Inside a rubber-insulated fuse canister the fuse needs a smooth, rigid chamber to slide in. Rubber is injected and cured round this chamber. Distances start at the supply end cap's flange and run towards the mouth, from which the fuse is inserted.

1. Fuse: 57 mm diameter, up to 373 mm long over its pins.
2. End cap: 66 mm flange, with a spigot 60.8 mm across that reaches 8 mm into the chamber.
3. Contact ring at the other end: back face at 346 mm, with a 65.2 mm bore 8 mm deep. Fixed contacts with a 61.9 mm bore follow at 354 mm.
4. The air round the fuse must be screened at the supply's potential, through the end cap.
5. A blown fuse leaves 8.3 kV between the ends. Keep every conductive surface of this part at least 75 mm from the tap's conductive rubber, which begins at 342 mm.
6. 1,500 a year.

A metal tube would bridge a blown fuse, and bare rubber would grip a good one. Wound glass-epoxy insulates and stays round, so the liner is sawn from such tube at 354 mm, and only its ends are turned.

The 60 mm bore gives the fuse 1.5 mm of room all round, inside a 3 mm wall. At the supply end the bore is opened to 61 mm for 8 mm; at the other end the outside is turned down to 65 mm for 8 mm. Both seats leave 0.1 mm all round for glue. The bore flares to 62 mm at the mouth end, in line with the contacts before it, so the fuse's nose does not catch.

A conductive coat covers the first 264 mm and connects to the end cap. It stops 342 − 264 = 78 mm short of the tap's rubber. That bare length is where partial discharge is most likely, and has to be tested.

The model, in build123d:

```python
"""Liner."""

from build123d import *

liner_x, liner_end_x, liner_in_r, liner_r = 76, 430, 30, 33
liner_seat, liner_step = 8, 0.5  # the turned seat at each end


def outline(points):
    """A sketch through (u, v), or (u, v, radius) where the corner is round."""
    with BuildSketch() as sketch:
        Polygon(*[p[:2] for p in points], align=None)
        for u, v, radius in (p for p in points if len(p) == 3):
            fillet(sketch.vertices().sort_by_distance((u, v, 0))[0], radius)
    return sketch.sketch


liner_length, liner_spigot_r = liner_end_x - liner_x, liner_r - liner_step
liner_socket = [(0, liner_in_r + liner_step), (liner_seat, liner_in_r + liner_step), (liner_seat, liner_in_r)]
liner_lead_in = [(liner_length, liner_in_r + 1), (liner_length - 3, liner_in_r)]
liner_spigot = [(liner_length, liner_spigot_r - 0.5), (liner_length - 1, liner_spigot_r),
                (liner_length - liner_seat, liner_spigot_r), (liner_length - liner_seat, liner_r)]
profile = [(0, liner_r), *liner_socket, *liner_lead_in[::-1], *liner_spigot]
plane = Plane.XY

with BuildPart() as part:
    with BuildSketch(plane):
        add(outline(profile))
    revolve(axis=Axis(plane.origin, plane.x_dir))

result = part.part
```
